Inside a hand grip's plastic barrel, the inner end of an adjusting screw needs a bearing that is anchored to the barrel. The datum is the face toward the screw's head, on the screw's axis. The screw's journal is 4 mm across. Behind the bearing, a 7 mm washer and the peened screw end reach 3.0 mm from the datum and must turn freely. A 4 mm rivet crosses the barrel 7.8 mm behind the datum and 2.2 mm below the axis. The channel is 10 mm wide, runs from 5.9 mm below the axis to 4.9 mm above it, and ends 12.5 mm behind the datum. A slider stops against the front face. A spring puts up to about 185 N across the journal, and a forced knob can squeeze the bearing with about 1.1 kN. Yearly need: 200,000.

The bearing plate and the rivet lie 7.8 mm apart with a turning washer between them, which calls for a U: a base for the journal and two legs for the rivet. Folded from 0.91 mm DC01 strip in a progressive die and zinc plated, it is cheap and takes the slider's knocks better than plastic.

It is 9.7 mm wide and 10.5 mm high, 0.15 mm clear of the channel on each side, so it slides in and cannot turn. The legs are 12.2 mm long. This leaves 2.3 mm of metal behind the 4.2 mm rivet holes and 0.3 mm before the channel's end. The journal's hole is 4.15 mm, a running fit. Bends of 0.5 mm inside radius leave 6.9 mm of the base flat, nearly the washer's full width. The legs' corners are chamfered 1 mm to lead the part into the channel.

The part in CadQuery (millimetres):

```python
"""Screw support. A U of strip: its base carries the screw's journal, its legs the barrel rivet"""

import cadquery as cq

RIVET_HOLE = 4.2
BARREL_RIVET = (-18.7, -2.2)
CHANNEL_W, CHANNEL_Y, CHANNEL_END = 10, (-5.9, 4.9), -14
JOURNAL_HOLE = 4.15
LIGHT = -29.5
TAB_L = 6
SUPPORT_T, SUPPORT_R, SUPPORT_PLAY = 0.91, 0.5, 0.15
SUPPORT_X = LIGHT + TAB_L / 2
SUPPORT_L, SUPPORT_W = CHANNEL_END - SUPPORT_X - 0.3, CHANNEL_W - 2 * SUPPORT_PLAY
SUPPORT_Y = (CHANNEL_Y[0] + SUPPORT_PLAY, CHANNEL_Y[1] - SUPPORT_PLAY)

inside = (
    cq.Workplane("XY", origin=(SUPPORT_Y[0], 0, SUPPORT_T))
    .box(SUPPORT_Y[1] - SUPPORT_Y[0], SUPPORT_W - 2 * SUPPORT_T, SUPPORT_L, centered=(False, True, False))
    .edges("|X and <Z")
    .fillet(SUPPORT_R)
)
journal = cq.Workplane("XY").circle(JOURNAL_HOLE / 2).extrude(2, both=True)
rivet = (
    cq.Workplane("XZ", origin=(BARREL_RIVET[1], 0, BARREL_RIVET[0] - SUPPORT_X))
    .circle(RIVET_HOLE / 2)
    .extrude(SUPPORT_W, both=True)
)

result = (
    cq.Workplane("XY", origin=(SUPPORT_Y[0], 0, 0))
    .box(SUPPORT_Y[1] - SUPPORT_Y[0], SUPPORT_W, SUPPORT_L, centered=(False, True, False))
    .edges("|X and <Z")
    .fillet(SUPPORT_R + SUPPORT_T)
    .cut(inside)
    .edges("|Y and >Z")
    .chamfer(1)
    .cut(journal)
    .cut(rivet)
)
```
